A drone's folding arm is locked open by a lever that hooks over a catch. This pin carries the lever, and it must also let a fitter set how hard the hook pulls, then stay as set. Machining errors in the joint come to 0.4 mm either way.

The lever turns in a fixed block 46 mm high. Measured down from the block's top face, the lever's slot runs from 16.85 to 29.15 mm. The lever is 12 mm thick with a 9.03 mm bore. The block is bored 10 mm from the top down to mid-height and 8 mm from below, on one axis. The pin goes in from the top with the lever in place. An M5 screw with a 10 mm washer comes from below.

The hook normally pulls 0.8 kN, and up to 1.6 kN at full lift. It lives outdoors. Please plan for 400 a year.

To make the pull adjustable, the lever turns on an eccentric: a 9 mm journal set 0.4 mm off the pin's axis, so half a turn covers the whole range of error.

The sizes follow from getting it in. The journal reaches 4.9 mm from the axis, so it passes the 10 mm bore. It nowhere falls inside the 8 mm shank below it, so the lever slips over the shank first. It is 12.2 mm long, just under the slot's height.

A hexagon 12 mm across flats and 2.5 mm high stays on top for a spanner. The pin is 45.7 mm long below it, 0.3 mm short of the block. The washer therefore bears on the block, and the screw clamps the hexagon down where it was set.

At 1.6 kN the lever presses on the journal with 1,600 / (9 x 12) = 15 MPa. Bending loads it more: with the whole pull taken at the middle of the 12.3 mm slot, the moment is 1,600 x 12.3 / 4 = 4,920 N mm, and the stress 4,920 / (pi x 9^3 / 32) = 69 MPa. Unhardened 303 stainless yields at about 200 MPa, so it is enough. It is turned from bar; the journal and hexagon are milled afterwards.

CAD program (FreeCAD, mm):

```python
"""Lever pin."""

import math
import FreeCAD as App
import Part
from FreeCAD import Vector

PITCH = {3: 0.5, 4: 0.7, 5: 0.8, 6: 1.0}
LEAD_IN = 0.5
KNUCKLE_H = 46
PIN_D = 8
PIN_NECK_D = 10
CAM_D, CAM_THROW, CAM_HEAD_AF = 9, 0.4, 12  # the lever turns on an eccentric
LEVER_GAP = 12.3


def tan(degrees):
    return math.tan(math.radians(degrees))


def blind_thread(point, way, d, depth):
    """A tapped hole, with its tap drill going on for two pitches and ending in a point."""
    core, end = (d - PITCH[d]) / 2, depth + 2 * PITCH[d]
    thread = Part.makeCylinder(d / 2, depth, point, -way)
    drill = Part.makeCylinder(core, end - depth, point - way * depth, -way)
    tip = Part.makeCone(core, 0, core * tan(31), point - way * end, -way)
    return thread.multiFuse([drill, tip])


HINGE_THREAD = 12
HINGE_PIN_R, PIN_NECK_R = (PIN_D - 0.015) / 2, (PIN_NECK_D - 0.015) / 2
LEVER_PIN_L, CAM_Z, CAM_L, CAM_HEAD_T = KNUCKLE_H - 0.3, (LEVER_GAP - KNUCKLE_H) / 2, LEVER_GAP - 0.1, 2.5


def make_lever_pin():
    neck = Part.makeCylinder(PIN_NECK_R, -CAM_Z, Vector(0, 0, CAM_Z))
    shank = Part.makeCylinder(HINGE_PIN_R, CAM_Z + LEVER_PIN_L - LEAD_IN, Vector(0, 0, LEAD_IN - LEVER_PIN_L))
    lead_in = Part.makeCone(HINGE_PIN_R - LEAD_IN, HINGE_PIN_R, LEAD_IN, Vector(0, 0, -LEVER_PIN_L))
    cam = Part.makeCylinder(CAM_D / 2, CAM_L, Vector(0, CAM_THROW, CAM_Z - CAM_L))

    corner_r = CAM_HEAD_AF / 2 / math.cos(math.radians(30))
    corners = [
        Vector(corner_r * math.cos(math.radians(a)), corner_r * math.sin(math.radians(a)), 0)
        for a in range(0, 360, 60)
    ]
    head = Part.Face(Part.makePolygon(corners + corners[:1])).extrude(Vector(0, 0, CAM_HEAD_T))

    pin = neck.multiFuse([shank, lead_in, cam, head]).removeSplitter()
    return pin.cut(blind_thread(Vector(0, 0, -LEVER_PIN_L), Vector(0, 0, -1), 5, HINGE_THREAD))


result = make_lever_pin()
Part.show(result)
```
